- Upper shell of an ant robot's head. It carries the camera and joins the head to the body.
- Datum: the neck screw, M3, on the body plate's upper face.
- Neck: a 4 mm pin, 8.5 mm forward of the screw, stands 1.8 mm above the plate and keeps the head straight.
- Camera board: 21 × 17.8 × 1.2 mm, upright, back face 76 mm forward, USB end down at 8.5 mm height. Lens axis 21.5 mm high, lens front 91.5 mm forward. Solder pads along both long edges; a clamp from below holds its lower end.
- Antenna: a self-adhesive film, 20 mm wide, 12 mm high and 0.4 mm thick, stuck inside this shell behind the camera board. Its thin lead plugs into the front of the board, at the upper end.
- Lower shell: meets this one on a plane through the point 96.5 mm forward and 21.5 mm up, falling aft at 46 degrees. It comes with two 2.9 mm screws and slips over two 3 mm dowels.
- A five-core lead with its plug must pass out underneath.
- Smooth, green, with two eyes; light.
- 20 a year, indoors.

This shell is skin, camera mount and neck in one. Filament would leave supports shut in round the cradle, so it is sintered in PA12 with a 1.4 mm wall and coated. The skin is built from ellipsoids, with the eyes blended into the brow by 8 mm fillets.

The seam passes through the 11 mm lens hole. With the lower shell off, the cradle is open from below and the board slides up into it. A bridge grips its top 1.5 mm, and the channel leaves 1.7 mm beside the board for solder. A boss behind takes the clamp's screw.

The neck tab is 3 mm thick and runs on inside as a shelf, with a web up to the back of the head. A 4.5 mm blind hole in its underside takes the pin. Two bosses beside the cradle hold the glued dowels and the screws' threads. A slot 12 mm wide lets the lead out with its plug on.

The part in build123d (millimetres):

```python
"""Skull. The upper head shell. The seam is z = 0."""

import functools
import math
from build123d import *

LEFT, RIGHT = -1, 1
UP = (Align.CENTER, Align.CENTER, Align.MIN)
DOWN = (Align.CENTER, Align.CENTER, Align.MAX)
PLAY = 0.3  # round the camera board
FIT = 0.2  # twice this is left above the neck pin
LEAD_IN = 0.4
PIN_L = 6
PIN_DRILL = 3.1
STOP_SLIP = 4.5
SMALL_PILOT = 1.6
LARGE_PILOT = 2.3
M3_CLEAR = 3.4
SEAM_W, SEAM_DEEP = 0.8, 0.4  # the groove along the head's seam
NECK_PIN = -8.5
NECK_PROUD = 1.8
CRANIUM = ((-53, 0, 16), (48, 44, 31), 14, 0)
JAW = ((-75, 0, 1), (44.5, 36, 19.5), 5, 0)
EYES = [((-64, 28 * side, 25), (29, 12.5, 11), 8, 5 * side) for side in (LEFT, RIGHT)]
EYE_BLEND = 8
HEAD_WALL, NECK_TAB_T, NECK_TAB = 1.4, 3, (-12, 24.5, 12.5)
LENS_Z, LENS_HOLE_D, SEAM_X, SEAM_TILT = 21.5, 11, -96.5, 46
SEAM = Location(Plane((SEAM_X, 0, LENS_Z))) * Rot(0, SEAM_TILT, 0)
HEAD_SCREW = 32
HEAD_PIN = 24
HEAD_BOSS_Y = 26.5
HEAD_BOSS_D = 9
HEAD_BOSS_H = 10
HEAD_LEAD_Z, NECK_SHELF = -7, 24
XIAO_L = 21
XIAO_W = 17.8
XIAO_T = 1.2
XIAO_X = -76
XIAO_Z = 8.5
XIAO_STACK = 9
CRADLE_WALL = 2
CRADLE_AIR = 3
CRADLE_SCREW = 7.5
CRADLE_BOSS_H = 10
CRADLE_GRIP, SOLDER_ROOM, USB_ROOM = 1.5, 1.7, 13  # held at its ends, the board has its pads free; a USB-C plug is 12.35 wide at most
COAX_X = -82
COAX_Z = 30.5


def polar(start, length, angle):
    return (start[0] + length * math.cos(math.radians(angle)), start[1] + length * math.sin(math.radians(angle)))


def bore(plane, d, depth, lead_in=LEAD_IN):
    """A hole into the face at plane, with a chamfered mouth."""
    with BuildPart(plane, mode=Mode.PRIVATE) as tool:
        Cylinder(d / 2, depth, align=DOWN)
        Cone(d / 2, d / 2 + lead_in, lead_in, align=DOWN)
    return tool.part


def drill(at, out, d, depth, lead_in=LEAD_IN):
    """That hole with its mouth at a point, facing out."""
    return bore(Plane(at, z_dir=out), d, depth, lead_in)


@functools.cache
def head_body(wall):
    """Cranium, jaw and eyes as one solid, that much under size; outside, the eyes blend into the brow."""
    with BuildPart(mode=Mode.PRIVATE) as head:
        for centre, half_axes, pitch, toe_in in (CRANIUM, JAW, *EYES):
            with BuildPart(mode=Mode.PRIVATE) as lobe:
                Sphere(1, rotation=(0, 90, 90))
                scale(by=tuple(size - wall for size in half_axes))
            with Locations(Pos(centre) * Rot(0, 0, toe_in) * Rot(0, -pitch, 0)):
                add(lobe.part)
        if not wall:
            fillet([e for e in head.edges() if e.is_closed and (e @ 0.5).Z > LENS_Z], EYE_BLEND)
    return head.part


CRADLE_BACK = XIAO_X + CRADLE_AIR + CRADLE_WALL
CRADLE_W = XIAO_W + 2 * (SOLDER_ROOM + CRADLE_WALL)


@functools.cache
def head_shell():
    """The whole head before it is parted at the seam, with its bosses, camera cradle and neck tab."""
    seam = Plane(SEAM)
    with BuildPart(mode=Mode.PRIVATE) as fittings:
        with BuildSketch(seam.offset(HEAD_BOSS_H)):
            for side in (LEFT, RIGHT):
                with Locations(((HEAD_SCREW + HEAD_PIN) / 2, side * HEAD_BOSS_Y)):
                    SlotCenterToCenter(HEAD_SCREW - HEAD_PIN, HEAD_BOSS_D)
                with Locations(((HEAD_SCREW + HEAD_PIN) / 2, side * (HEAD_BOSS_Y + 10))):
                    Rectangle(5, 20)
        extrude(amount=-40)
        with Locations((CRADLE_BACK, 0, XIAO_Z)):  # the cradle: a channel, with a slotted bridge for the camera board's upper end
            Box(CRADLE_BACK - XIAO_X, CRADLE_W, 50, align=(Align.MAX, Align.CENTER, Align.MIN))
        with Locations((CRADLE_BACK - CRADLE_WALL, 0, XIAO_Z)):
            Box(CRADLE_AIR, CRADLE_W - 2 * CRADLE_WALL, 50, align=(Align.MAX, Align.CENTER, Align.MIN), mode=Mode.SUBTRACT)
        with Locations((CRADLE_BACK, 0, XIAO_Z + XIAO_L - CRADLE_GRIP)):
            Box(CRADLE_BACK - XIAO_X + XIAO_T + CRADLE_WALL, CRADLE_W, CRADLE_GRIP + CRADLE_WALL, align=(Align.MAX, Align.CENTER, Align.MIN))
        with Locations((XIAO_X - XIAO_T, 0, XIAO_Z)):  # room for the antenna's plug
            Box(CRADLE_WALL, USB_ROOM, 50, align=(Align.MAX, Align.CENTER, Align.MIN), mode=Mode.SUBTRACT)
        for y in (CRADLE_W / 2, CRADLE_WALL - CRADLE_W / 2):  # its cheeks run forward to the brow
            with BuildSketch(Plane.XZ.offset(-y)):
                heel = (SEAM_X + (LENS_Z - XIAO_Z) / math.tan(math.radians(SEAM_TILT)), XIAO_Z)
                Polygon((XIAO_X, XIAO_Z), (XIAO_X, XIAO_Z + 50), polar(heel, 35, 180 - SEAM_TILT), heel, align=None)
            extrude(amount=CRADLE_WALL, dir=(0, -1, 0))
        add(drill((COAX_X, CRADLE_W / 2, COAX_Z), (0, 1, 0), 3, CRADLE_WALL), mode=Mode.SUBTRACT)  # for the antenna's lead
        with Locations((XIAO_X + CRADLE_SCREW, 0, XIAO_Z)):
            Cylinder(3, CRADLE_BOSS_H, align=UP)
        Box(NECK_SHELF, 100, NECK_TAB_T, align=(Align.MAX, Align.CENTER, Align.MIN))  # the neck tab runs on inside as a shelf
        with Locations((XIAO_X - XIAO_T / 2, 0, XIAO_Z)):
            Box(XIAO_T + 2 * PLAY, XIAO_W + 2 * PLAY, XIAO_L + PLAY, align=UP, mode=Mode.SUBTRACT)
        add(drill((XIAO_X + CRADLE_SCREW, 0, XIAO_Z), (0, 0, -1), SMALL_PILOT, 8, 0.3), mode=Mode.SUBTRACT)
    with BuildPart(mode=Mode.PRIVATE) as room:
        add(head_body(HEAD_WALL))
        add(fittings.part, mode=Mode.SUBTRACT)
    with BuildPart(mode=Mode.PRIVATE) as groove:
        with Locations(SEAM):
            Box(200, 200, SEAM_W)
        add(head_body(SEAM_DEEP), mode=Mode.SUBTRACT)
    with BuildPart(mode=Mode.PRIVATE) as shell:
        add(head_body(0))
        add(groove.part, mode=Mode.SUBTRACT)
        with BuildSketch():
            with Locations((NECK_TAB[0], 0)):
                Ellipse(*NECK_TAB[1:])
        extrude(amount=NECK_TAB_T)
        with BuildSketch(Plane.XZ):  # a web from the tab to the back of the head
            Polygon((-20, NECK_TAB_T), (-11.5, NECK_TAB_T), (-9, 14), align=None)
        extrude(amount=5, both=True)
        add(room.part, mode=Mode.SUBTRACT)
        with Locations(Plane.YZ.offset(XIAO_X - XIAO_STACK).location * Pos(0, LENS_Z)):
            Cylinder(LENS_HOLE_D / 2, 30, align=DOWN, mode=Mode.SUBTRACT)
        with Locations((-30, 0, HEAD_LEAD_Z)):  # the slot for the lead and its plug
            Box(18, 12, 6, mode=Mode.SUBTRACT)
        with Locations((0, 0, NECK_TAB_T)):
            Hole(M3_CLEAR / 2, NECK_TAB_T)
        add(drill((NECK_PIN, 0, 0), (0, 0, -1), STOP_SLIP, NECK_PROUD + 2 * FIT), mode=Mode.SUBTRACT)
    return shell.part


with BuildPart() as skull:
    with Locations(SEAM.inverse()):
        add(head_shell())
    split(bisect_by=Plane.XY, keep=Keep.TOP)
    for side in (LEFT, RIGHT):
        add(drill((HEAD_SCREW, side * HEAD_BOSS_Y, 0), (0, 0, -1), LARGE_PILOT, HEAD_BOSS_H), mode=Mode.SUBTRACT)
        add(drill((HEAD_PIN, side * HEAD_BOSS_Y, 0), (0, 0, -1), PIN_DRILL, PIN_L / 2), mode=Mode.SUBTRACT)

result = skull.part
```
